On the roof of a driverless truck this stand carries a lidar, 100 mm across and 0.83 kg, above a smaller scanner that looks to the rear. Both sit over a flat steel pedestal: the scanner, 62 mm across, rises 88 mm above it, and the lidar's axis lies 39 mm further forward, with two M5 threads 38 mm either side of that axis. The pedestal's top ends 62 mm ahead of the lidar's axis, the truck must pass under doors so the lidar should stand as low as it can, floor joints shake it with up to 5 g, and 100 are needed a year.

The lidar has to clear the scanner without posts in its view to the rear. A single upright in front and a shelf reaching back does that, so I laser and fold one strip of 4 mm S235, 106 mm wide.

The shelf's underside is 90 mm above the pedestal, 2 mm over the scanner, and that keeps the lidar low. It is 104 mm deep, 96 mm of it flat, so the front 6 mm of the lidar's base stand free over the bend; the rest, with both screws, lies flat. The scanner slides in from behind.

The lidar hangs 52 mm off the upright's face. Its 8 N bends the stand by about 0.02 mm, so its level holds. At 5 g fore and aft, the lidar's 41 N some 130 mm up makes 5.3 N m, and the stand's own 0.64 kg adds 2.2 N m. Together that is 27 MPa at the foot, far below the 235 MPa at which the steel yields.

Two 5.5 mm holes take the M5 screws from below. The foot is welded to the pedestal.

CAD program (build123d, mm):

```python
"""Lidar stand, drawn in its place on the truck: x = 0 is the truck's middle, y runs forward from its tail, z up from the floor."""

import math
from build123d import *

DOWN = (0, 0, -1)
CUT = Mode.SUBTRACT
CLEAR = {3: 3.4, 4: 4.5, 5: 5.5, 6: 6.6, 8: 9, 10: 11, 12: 13.5, 16: 17.5}
PEDESTAL_TOP = 2466
LIDAR_Z = 2560
LIDAR_Y = 184
LIDAR_SCREWS = (-38, 38)


def run_of(corners, closed):
    """Lines and arcs through corners; a corner (u, v, r) is rounded."""
    points, ends, arcs = [Vector(*c[:2]) for c in corners], [], []
    for k, (corner, p) in enumerate(zip(corners, points)):
        if len(corner) < 3 or not corner[2]:
            ends.append((p, p))
            arcs.append([])
            continue
        a, b = (points[k - 1] - p).normalized(), (points[(k + 1) % len(points)] - p).normalized()
        half = math.radians(a.get_angle(b)) / 2
        back, middle = corner[2] / math.tan(half), corner[2] / math.sin(half) - corner[2]
        ends.append((p + a * back, p + b * back))
        arcs.append([Edge.make_three_point_arc(p + a * back, p + (a + b).normalized() * middle, p + b * back)])
    edges = []
    for k in range(len(points) - (not closed)):
        start, end = ends[k][1], ends[(k + 1) % len(points)][0]
        edges += arcs[k] + ([Edge.make_line(start, end)] if (end - start).length > 1e-6 else [])
    return edges


def outline(*corners, mode=Mode.ADD):
    add(Face(Wire(run_of(corners, True))), mode=mode)


def strip(t, *corners):
    """The section of a bent sheet. It lies left of the corners; (u, v, r) is a bend of inside radius r."""
    points = [Vector(*c[:2]) for c in corners]
    ways = [(b - a).normalized() for a, b in zip(points, points[1:])]
    near, far = [], []
    for corner, p, a, b in zip(corners, points, [ways[0], *ways], [*ways, ways[-1]]):
        q = p + Vector(-a.Y - b.Y, a.X + b.X) * (t / (1 + a.dot(b)))
        radii = (0, 0) if len(corner) < 3 else (corner[2] + t, corner[2]) if a.cross(b).Z > 0 else (corner[2], corner[2] + t)
        near.append((p.X, p.Y, radii[0]))
        far.append((q.X, q.Y, radii[1]))
    outline(*near, *reversed(far))


def facing(way, *points):
    """Places whose z points along way."""
    return [Location(Plane(p, x_dir=(0, 1, 0) if way[0] else (1, 0, 0), z_dir=way)) for p in points]


def boss(d, length, way, *points, mode=Mode.ADD):
    with Locations(*facing(way, *points)):
        Cylinder(d / 2, length, align=(Align.CENTER, Align.CENTER, Align.MIN), mode=mode)


def bore(d, depth, way, *points):
    boss(d, depth, way, *points, mode=CUT)


with BuildPart() as stand:
    with BuildSketch(Plane.YZ):
        strip(4, (LIDAR_Y + 52, PEDESTAL_TOP), (LIDAR_Y + 52, LIDAR_Z, 4), (LIDAR_Y - 52, LIDAR_Z))
    extrude(amount=53, both=True)
    bore(CLEAR[5], 4, DOWN, *((x, LIDAR_Y, LIDAR_Z) for x in LIDAR_SCREWS))

result = stand.part
```
